Two roller chains carry the lift carriage of a palletizer, and each is fastened to the carriage's back plate by one of these parts. Both chains must end up pulling alike.

Positions are from the plate's back face and the chain's centreline.

- Chain: 08B, pitch 12.7 mm, 17 mm over its pins, side plates 11.8 mm high. It runs vertically, 22.1 mm behind the plate, and continues below the carriage.
- It is joined by loose hardened pins of 4.45 mm that take the place of its own at any joint.
- Plate: two vertical slots, 16 mm to either side of the chain, let M8 screws move 14 mm.
- Under the plate's lower edge, a fixed stay has a 9 mm hole 7 mm behind the plate's face.
- The column's front passes 35 mm behind the plate.
- Load: 4.9 kN upward from the upper strand; the lower strand pulls lightly.
- 80 a year.

The part has to grip a chain from both sides and still creep along the plate under load. I mill a fork from C45, 70 high, 46 wide and 31 mm deep, which leaves 4 mm to the column.

An 18 mm slot takes the chain between two 14 mm prongs. Two pin holes of 4.5 mm, three pitches apart, give each strand its own pin. In double shear the upper one sees 4,900 / (2 x 15.6) = 157 MPa. Bending is far worse: the outer plates of the link above pull 2.5 mm inside the prongs, which bear about 1 mm deep, so the pin sees 2,450 x 3.5 / 8.65 = 991 MPa. Only a hardened pin stands that, and the link above must be an outer one, as an inner link pulls still further from the prongs.

For adjustment, an M8 thread enters the lower end, 7 mm from the plate. A screw through the stay draws the anchor down until the chains pull alike, and carries the load at 134 MPa. Two M8 threads in the back, under the prongs where the metal is deep, then clamp it through the slots. The chain pulls 15 mm further out than the draw screw; that 74 N m costs each clamp screw about 1 kN.

The part in CadQuery (millimetres):

```python
"""Chain anchor. Straddles the front run of a lift chain, which is pinned to it at two joints.

It is drawn lying on its back: z = 0 is the face against the carriage plate, y = 0 the chain's centreline, and +x points up in the machine.
"""

import math
import cadquery as cq

PITCH = {4: 0.7, 5: 0.8, 6: 1, 8: 1.25, 10: 1.5, 12: 1.75, 16: 2}
CORE = {4: 3.3, 5: 4.2, 6: 5, 8: 6.8, 10: 8.5, 12: 10.2, 16: 14}
CHAIN_P = 12.7
CHAIN_PIN = 4.5
LIFT_TEETH = 38
SHAFT_X = -64
CARRIAGE_PINS = (102, 105)
FORK_W, FORK_GAP, FORK_NOSE, FORK_ROOT = 46, 18, 9, 8
X_FACE = 160
BEAM_T = 100
CARRIAGE_T = 25
CARRIAGE_X = X_FACE - BEAM_T - CARRIAGE_T
ANCHOR_H = 70
ANCHOR_SCREWS = (-16, 16)
DRAW_SCREW_IN = 7
SIDES = (-1, 1)


def holes(points, d, depth):
    """Round holes from the points of a workplane that looks into the part."""
    return points.circle(d / 2).extrude(depth)


def tapped(points, m, depth):
    """Blind threads, drilled three pitches deeper."""
    return holes(points, m, depth).union(holes(points, CORE[m], depth + 3 * PITCH[m]))


def pitch_radius(teeth):
    return CHAIN_P / 2 / math.sin(math.pi / teeth)


LIFT_R = pitch_radius(LIFT_TEETH)
FRONT_RUN_X = SHAFT_X + LIFT_R
ANCHOR_PINS = [s * (CARRIAGE_PINS[1] - CARRIAGE_PINS[0]) / 2 * CHAIN_P for s in SIDES]

run = CARRIAGE_X - FRONT_RUN_X

back = cq.Workplane("XY").pushPoints([(0, y) for y in ANCHOR_SCREWS])
end = cq.Workplane("YZ", origin=(-ANCHOR_H / 2, 0, DRAW_SCREW_IN)).pushPoints([(0, 0)])
side = cq.Workplane("XZ", origin=(0, FORK_W / 2, run)).pushPoints([(x, 0) for x in ANCHOR_PINS])

result = (
    cq.Workplane("XY")
    .box(ANCHOR_H, FORK_W, run + FORK_NOSE, centered=(True, True, False))
    .cut(
        cq.Workplane("XY", origin=(0, 0, run - FORK_ROOT))
        .rect(ANCHOR_H, FORK_GAP)
        .extrude(FORK_ROOT + FORK_NOSE)
    )
    .cut(tapped(back, 8, 16))
    .cut(tapped(end, 8, 28))
    .cut(holes(side, CHAIN_PIN, FORK_W))
)
```
